At the top of a survey boat's mast, a panning camera works under this cover. The datum is the centre of the cover's foot, with x aft.

1. The base below is 142 x 84 mm with 26 mm corner radii. A soft gasket lies between.
2. Four M4 screws come up through the base at (-8, ±35) and (56, ±29).
3. The camera turns about x = 19 and sweeps a radius of 26 mm. Camera and leads need 130 mm of height.
4. It sees by near infrared and looks out through the cover, which has no room for a separate window. Radio must pass as well.
5. A navigation lamp (70 g) stands on top at x = -39 and a stub aerial (35 g) at x = 47. Each has an M12 stud, a sealing washer and a nut.
6. The cover is red, and stands in sun and salt spray.
7. 40 a year.

The whole wall has to act as the window, so the material comes first. A clear resin tinted red passes near infrared and radio, and printing it needs no mould for 40 a year. It is printed with the open side up, then polished so that the camera sees through it, and lacquered against the sun.

The shape is a plain box, 148 mm high with 3 mm walls. Inside it is 145 mm high, and the camera's sweep stays 13 mm from the nearest side. An even wall without ribs keeps the view through the flat sides free of distortion. The rounded corners bend it by up to about 5°, so bearings taken through them need correcting.

Screws would strip threads cut in this resin. Four round bosses, 18 mm high at the foot, take bonded metal inserts in 5.1 mm bores. They merge into the wall, and their lower faces widen the gasket's seat round each screw. Two 12.5 mm holes in the flat top take lamp and aerial.

CAD program (build123d, mm):

```python
"""Head cover. Red-tinted resin, polished: it passes radio, and the near infrared that the camera sees by."""

from build123d import *

HEAD = (142, 84, 148)
HEAD_R = 26
HEAD_X = 1011
HEAD_WALL = 3
HEAD_SCREWS = [(-8, -35), (-8, 35), (56, -29), (56, 29)]
LAMP_X = 972
STUB_X = 1058


def drills(holes, reach=12):
    """Cutters for holes (places, diameter), each running `reach` to both sides of its place."""
    return [Solid.make_cylinder(d / 2, 2 * reach, Plane(at * Pos(0, 0, -reach))) for places, d in holes for at in places]


def head_screws():
    return [Pos(x, y) for x, y in HEAD_SCREWS]


def head_wall():
    with BuildSketch() as section:
        RectangleRounded(*HEAD[:2], HEAD_R)
        RectangleRounded(HEAD[0] - 2 * HEAD_WALL, HEAD[1] - 2 * HEAD_WALL, HEAD_R - HEAD_WALL, mode=Mode.SUBTRACT)
        with Locations(*head_screws()):
            Circle(7)
    return section.sketch


with BuildPart() as cover:
    with BuildSketch():
        RectangleRounded(*HEAD[:2], HEAD_R)
    extrude(amount=HEAD[2])
    fillet(edges().group_by(Axis.Z)[-1], 4)
    with BuildSketch():
        RectangleRounded(HEAD[0] - 2 * HEAD_WALL, HEAD[1] - 2 * HEAD_WALL, HEAD_R - HEAD_WALL)
    extrude(amount=HEAD[2] - HEAD_WALL, mode=Mode.SUBTRACT)
    extrude(head_wall(), 18)
    add(drills([(head_screws(), 5.1), ([Pos(x - HEAD_X, 0, HEAD[2]) for x in (LAMP_X, STUB_X)], 12.5)], 8) + drills([(head_screws(), 4.5)]), mode=Mode.SUBTRACT)

result = cover.part
```
